A print bed stands on a post that moves through a slot in the chamber floor. This cover travels sideways with the post's bridge and closes the gap between two pleated side covers.

Datum: the plane of four M4 standoffs, 36 mm apart sideways and 228 mm front to back, and their centre.
- The 40 mm square post moves front to back, its centre from 56 mm before the datum to 44 behind.
- Side covers: end strips 10 mm high, from 1.9 to 11.9 mm below the plane, 64 mm apart, held by hook-and-loop. They slide on ledges 11.9 mm below the plane, which this cover must clear.
- The chamber floor is 5.2 mm above the plane.
- Two narrow pleated covers, 50 mm wide, slide underneath.
- Spills and wiping; 20 N from a hand. 100 a year.

The cover needs a flat top between tight heights, and an upright face on each side for the pleated covers. One sheet of 1.5 mm aluminium 5052-H32, laser-cut and bent down along both long sides, gives both. The bends also stiffen it against a hand.

It is 64 mm wide over the flanges, 61 mm inside, so the 50 mm covers have 5.5 mm each side. Its length is 244 mm. The flanges are 12 mm deep over the top face: they hold 8.6 mm of each 10 mm strip and pass 1.4 mm above the ledges.

The opening is 42 x 142 mm, which is the post's 40 mm plus its 100 mm travel, with 1 mm of play all round. Four 4.5 mm holes take button-head screws. Their 2.2 mm heads pass 1.5 mm below the floor.

The model, in FreeCAD:

```python
"""Slot cover. Rides on the bridge between the two pleated side covers.
Drawn from its top face, 1.52 above the plane of the standoffs, with z up and the front toward -y.
The origin is the post's centre at its rearmost, 44 behind the centre of the standoffs."""

import math

import FreeCAD as App
import Part
from FreeCAD import Vector

SHEET_15 = 1.52
CLEAR = {2.5: 2.9, 3: 3.4, 4: 4.5, 5: 5.5, 6: 6.6}
Y_TRAVEL = 100
STANDOFFS = [(x, y) for x in (-18, 18) for y in (-158, 70)]
SLOT_COVER_W, SLOT_COVER_Y, SLOT_COVER_DROP = 64, (-166, 78), 12
BED_POST_W = 40

t, half = SHEET_15, SLOT_COVER_W / 2
y0, y1 = SLOT_COVER_Y


def point(x, z):
    return Vector(x, y0, z)


def line(a, b):
    return Part.LineSegment(point(*a), point(*b)).toShape()


def bend(a, b, side, r):
    """A quarter arc of radius r from a to b, about the bend's centre on the given side (-1 left, 1 right)."""
    d = r * math.sqrt(0.5)
    middle = point(side * (half - 2 * t + d), -2 * t + d)
    return Part.Arc(point(*a), middle, point(*b)).toShape()


# Section across the cover: the top sheet with a flange bent down at each side
section = Part.Wire([
    line((-half, -SLOT_COVER_DROP), (-half, -2 * t)),
    bend((-half, -2 * t), (2 * t - half, 0), -1, 2 * t),
    line((2 * t - half, 0), (half - 2 * t, 0)),
    bend((half - 2 * t, 0), (half, -2 * t), 1, 2 * t),
    line((half, -2 * t), (half, -SLOT_COVER_DROP)),
    line((half, -SLOT_COVER_DROP), (half - t, -SLOT_COVER_DROP)),
    line((half - t, -SLOT_COVER_DROP), (half - t, -2 * t)),
    bend((half - t, -2 * t), (half - 2 * t, -t), 1, t),
    line((half - 2 * t, -t), (2 * t - half, -t)),
    bend((2 * t - half, -t), (t - half, -2 * t), -1, t),
    line((t - half, -2 * t), (t - half, -SLOT_COVER_DROP)),
    line((t - half, -SLOT_COVER_DROP), (-half, -SLOT_COVER_DROP)),
])
cover = Part.Face(section).extrude(Vector(0, y1 - y0, 0))

# Slot for the post, with its corners rounded
slot = Part.makeBox(BED_POST_W + 2, Y_TRAVEL + BED_POST_W + 2, 3 * t,
                    Vector(-BED_POST_W / 2 - 1, -Y_TRAVEL - BED_POST_W / 2 - 1, -2 * t))
slot = slot.makeFillet(1, [e for e in slot.Edges if e.BoundBox.ZLength > 2 * t])

holes = [Part.makeCylinder(CLEAR[4] / 2, 3 * t, Vector(x, y, -2 * t)) for x, y in STANDOFFS]
cover = cover.cut([slot] + holes)

result = cover
Part.show(result)
```
